An arm of a knee coil frame turns on a pin held at both ends. This part holds the pin's inner end. Seen from the frame's middle, positions are in mm left of and below the ring axis.

- Hinge pin: 12.6 diameter, at (130.2, 101.6), pushing outwards with up to 685 N.
- Block behind the part: M5 threads at (114.3, 125.7) and (91.4, 133.4).
- Side wall: top 149.2 down, outer face 101.6 left, with a square edge. The part stands on it and is also held from the side: an M5 screw comes outwards through the wall, 161.9 down and 4.8 from the part's rear face.
- Coil housings sweep past inside a radius of 152.4 and must not touch.
- Everything non-magnetic and fit for alcohol wipes.
- Needed: 10 a year.

The pin pushes outwards, so that is where I leave the most material: a round eye of 19.05 mm radius, with 12.7 mm beyond the hole. On the inner side the housings set the limit. I hollow the part to 154.0 mm radius, 1.6 mm clear of them, and 4.8 mm remains beside the hole.

It is milled from acetal plate, 9.525 mm thick, and the pin bears on it with under 6 MPa. Two M5 screws go into the block, with their heads sunk on the side where the housings pass.

A foot reaches 25.4 mm down outside the wall. It widens upwards and is over 11 mm thick at the side screw, enough for two diameters of M5 thread. A cutter would leave a radius where the part sits on the wall's square edge, so a 7 mm relief is cut into that corner.

The part in FreeCAD (millimetres):

```python
"""Left support."""

import FreeCAD as App
import Part
from FreeCAD import Vector
from math import cos, radians, sin

IN = 25.4
PLATE = 0.375 * IN
CORNER_R = 0.25 * IN
M5_D, M5_CLEAR, M5_SINK = 5, 5.5, 10
TAPPED = 16
AXIS = 7.75 * IN
BASE_W = 8 * IN
WALL_H = 1.5 * IN
RING_RO = 6 * IN
HINGE_X = 5.125 * IN
HINGE_Y = -4 * IN
HINGE_D = 0.5 * IN
WALL_TOP = PLATE + WALL_H - AXIS
SUPPORT_SCREWS = [(4.5 * IN, -4.95 * IN), (3.6 * IN, -5.25 * IN)]
SUPPORT_R, SUPPORT_CLEAR, SUPPORT_X, FOOT_H, RELIEF_D = 0.75 * IN, IN / 16, 3.25 * IN, 1 * IN, 7
WAIST, CHIN_Y = (4.65 * IN, WALL_TOP + 0.55 * IN), WALL_TOP + 0.28 * IN  # corners of the arm support

side = -1

wall = BASE_W / 2
outline = [
    (wall, WALL_TOP - FOOT_H),
    (wall + PLATE, WALL_TOP - FOOT_H),
    WAIST,
    (HINGE_X + SUPPORT_R * cos(radians(-50)), HINGE_Y + SUPPORT_R * sin(radians(-50))),
    (HINGE_X, HINGE_Y + SUPPORT_R),
    (SUPPORT_X, HINGE_Y),
    (SUPPORT_X, CHIN_Y),
    (wall - PLATE, WALL_TOP),
    (wall, WALL_TOP),
]

points = [Vector(side * x, y, 0) for x, y in outline]
p = Part.Face(Part.makePolygon(points + points[:1])).extrude(Vector(0, 0, PLATE))
waist = Vector(side * WAIST[0], WAIST[1], PLATE / 2)
waist_edge = min(p.Edges, key=lambda e: e.CenterOfMass.distanceToPoint(waist))
p = p.makeFillet(CORNER_R, [waist_edge])

p = p.fuse(Part.makeCylinder(SUPPORT_R, PLATE, Vector(side * HINGE_X, HINGE_Y, 0))).removeSplitter()
p = p.cut(Part.makeCylinder(RING_RO + SUPPORT_CLEAR, PLATE))

# corner relief
p = p.cut(Part.makeCylinder(RELIEF_D / 2, PLATE, Vector(side * (wall - 2), WALL_TOP - 2, 0)))

p = p.cut(Part.makeCylinder(HINGE_D / 2, PLATE, Vector(side * HINGE_X, HINGE_Y, 0)))
for x, y in SUPPORT_SCREWS:
    p = p.cut(Part.makeCylinder(M5_CLEAR / 2, PLATE, Vector(side * x, y, 0)))
    p = p.cut(Part.makeCone(0, M5_SINK / 2, M5_SINK / 2, Vector(side * x, y, PLATE - M5_SINK / 2)))

foot_tap = Part.makeCylinder(
    M5_D / 2,
    TAPPED,
    Vector(side * wall, WALL_TOP - FOOT_H / 2, PLATE / 2),
    Vector(side, 0, 0),
)

result = p.cut(foot_tap)
Part.show(result)
```
